- Closes a reducer's gear room, carries the input bearing and holds the motor's mounting plate.
- Datum: the housing's rear face; distances run rearward.
- Housing: 70 mm across, twelve M3 threads on a 62 circle, O-ring 52 x 1.5 in a recess 56 across and 1.2 deep.
- Output bearing: 52 mm outer ring, 2 mm proud, must not be pinched. A 44 mm retainer turns as far as 4.5.
- Input bearing: 37 x 9, at 10 to 19, loaded 415 N along the axis, 1,250 N in a stop, either way; 1 mm shim and 37 mm circlip ahead of it.
- Seal: 32 x 5, ending at 24.5. A 22 mm hub passes through.
- Motor plate: seated at 29.5, spigot 30.99 x 2.2, four M4 screws on a 39 circle.
- Input axis and plate must be true to the output bearing.
- Motor torque: 37 N m in a stop.
- 0.15 kg at most; 1,500 a year.

Steel would weigh about 0.3 kg in this shape, twice the limit. In 6061-T6 it comes to about 0.105 kg, turned from bar and anodised.

Everything here depends on one axis. The output bearing's proud ring centres the cover in a 51.985 mm seat, 2.4 mm deep, which leaves 0.4 mm so the ring is not pinched. That seat, the input bearing's, the seal's and the plate's recess are finished in one chucking.

The input bearing sits against a shoulder at 19 mm and is held from the front by shim and circlip, so it takes thrust both ways.

Outside, a 10 mm flange, 69.5 across, drops to a 48 mm neck. The step gives the M3 heads a seat on their 62 mm circle. The neck is still wide enough for the four M4 threads, whose drilled holes stop 0.9 mm short of the bearing seat.

The model, in build123d:

```python
"""Rear cover. z = 0 is the housing's rear face; rearward is -z."""

import math
from build123d import *

EDGE = 0.3  # broken edge
LEAD_IN = 0.5  # chamfer of a bore or shaft end that takes another piece
SEAT_RELIEF_W = 0.8
RELIEF_DEPTH = 0.2
DRILL_POINT = 140
PITCH = {3: 0.5, 4: 0.7, 5: 0.8, 8: 1.25}  # ISO metric coarse
CLEARANCE = {3: 3.4, 4: 4.5, 5: 5.5}  # ISO 273, medium
TAP_ROOM = 2  # pitches drilled beyond the tap's tip
MOUTH = 0.2  # chamfer at the mouth of a hole
RING_W = 18.5
MAIN_OD = 52
MAIN_W = 7
INPUT_OD = 37
INPUT_W = 9
IN_SEAL_OD = 32
BORE_CLIP_T = 1.5
BORE_CLIP_GROOVE = 39
CLIP_PLAY = 0.1  # a groove is so much wider than its circlip, and runs on under the shim
MAIN_SEAT_D, INPUT_SEAT_D = (outer - 0.005 for outer in (MAIN_OD, INPUT_OD))  # K6
HOUSING_L = 38
RING_FROM = 14.5
RING_TO = RING_FROM + RING_W
COVER_SCREW = 3
COVER_SCREWS = 12
COVER_SCREW_CIRCLE = 62
SHIM_T = 1
COVER_D, COVER_T, COVER_L = 69.5, 10, 29.5
NECK_D = 48
COVER_SEAT_D = MAIN_OD - 0.015  # M6: the cover carries the rear end of the outer ring, and is centred by it
COVER_SEAT_DEPTH = RING_TO + MAIN_W - HOUSING_L + 0.4  # the ring is not pinched
COVER_ROOM_D, COVER_ROOM_DEPTH = 49, 5
INPUT_FROM = 10
INPUT_TO = INPUT_FROM + INPUT_W
IN_SEAL_TO, THROAT_D = 24.5, 26
PLATE_SPIGOT_D = 31
PLATE_RECESS_DEPTH = 2.5
PLATE_SCREW, PLATE_SCREW_CIRCLE, PLATE_THREAD_L = 4, 39, 7.6
CORNER_ANGLES = [45 + 90 * k for k in range(4)]
COVER_OUTSIDE = [(COVER_D, 0, EDGE), (COVER_D, -COVER_T, EDGE), (NECK_D, -COVER_T), (NECK_D, -COVER_L, EDGE)]
COVER_INSIDE = [
    (COVER_SEAT_D, 0, EDGE), (COVER_SEAT_D, -COVER_SEAT_DEPTH), (COVER_ROOM_D, -COVER_SEAT_DEPTH), (COVER_ROOM_D, -COVER_ROOM_DEPTH),
    (INPUT_SEAT_D, -COVER_ROOM_DEPTH, LEAD_IN), (INPUT_SEAT_D, -INPUT_TO), (IN_SEAL_OD, -INPUT_TO, LEAD_IN), (IN_SEAL_OD, -IN_SEAL_TO),
    (THROAT_D, -IN_SEAL_TO), (THROAT_D, PLATE_RECESS_DEPTH - COVER_L), (PLATE_SPIGOT_D, PLATE_RECESS_DEPTH - COVER_L), (PLATE_SPIGOT_D, -COVER_L, EDGE)]
INPUT_SEAT_RELIEF = (INPUT_OD + 2 * RELIEF_DEPTH, INPUT_SEAT_D, SEAT_RELIEF_W - INPUT_TO, SEAT_RELIEF_W)
BORE_CLIP_SEAT = (BORE_CLIP_GROOVE, INPUT_SEAT_D, SHIM_T + BORE_CLIP_T - INPUT_FROM, BORE_CLIP_T + CLIP_PLAY)


def half_section(outside, inside=None):
    """The sketch of a turned piece between two outlines; solid to the axis without an inside."""
    corners = outside + (inside or [(0, outside[0][1]), (0, outside[-1][1])])[::-1]
    with BuildSketch(Plane.XZ) as section:
        with BuildLine():
            Polyline(*[(corner[0] / 2, corner[1]) for corner in corners], close=True)
        make_face()
        for d, z, size in (corner for corner in corners if len(corner) == 3):
            chamfer(section.vertices().sort_by_distance((d / 2, z))[0], size)
    return section.sketch


def groove_section(floor, lands, z, width):
    return half_section([(lands, z), (lands, z - width)], [(floor, z), (floor, z - width)])


def point_length(d, angle=DRILL_POINT):
    return d / 2 / math.tan(math.radians(angle / 2))


def tap_drill(thread):
    return thread - PITCH[thread]


def drill_depth(thread, length):
    return length + TAP_ROOM * PITCH[thread]


def bored(*steps):
    """What a hole takes away, from its mouth at the origin down along -z."""
    with BuildPart() as hole:
        revolve(half_section(list(steps), [(0, steps[0][1])] + [(0, steps[-1][1])] * (steps[-1][0] > 0)), Axis.Z)
    return hole.part


def tapped_hole(thread, length):
    core, depth = tap_drill(thread), drill_depth(thread, length)
    return bored((thread + 2 * MOUTH, 0), (thread, -MOUTH), (thread, -length), (core, -length), (core, -depth), (0, -depth - point_length(core)))


def rear_face(z):
    return Plane((0, 0, z), x_dir=(1, 0, 0), z_dir=(0, 0, -1))


with BuildPart() as cover:
    revolve(half_section(COVER_OUTSIDE, COVER_INSIDE), Axis.Z)
    for groove in (BORE_CLIP_SEAT, INPUT_SEAT_RELIEF):
        revolve(groove_section(*groove), Axis.Z, mode=Mode.SUBTRACT)
    with PolarLocations(COVER_SCREW_CIRCLE / 2, COVER_SCREWS):
        Hole(CLEARANCE[COVER_SCREW] / 2, COVER_T)
    with Locations(rear_face(-COVER_L)), PolarLocations(PLATE_SCREW_CIRCLE / 2, len(CORNER_ANGLES), CORNER_ANGLES[0]):
        add(tapped_hole(PLATE_SCREW, PLATE_THREAD_L), mode=Mode.SUBTRACT)

result = cover.part
```
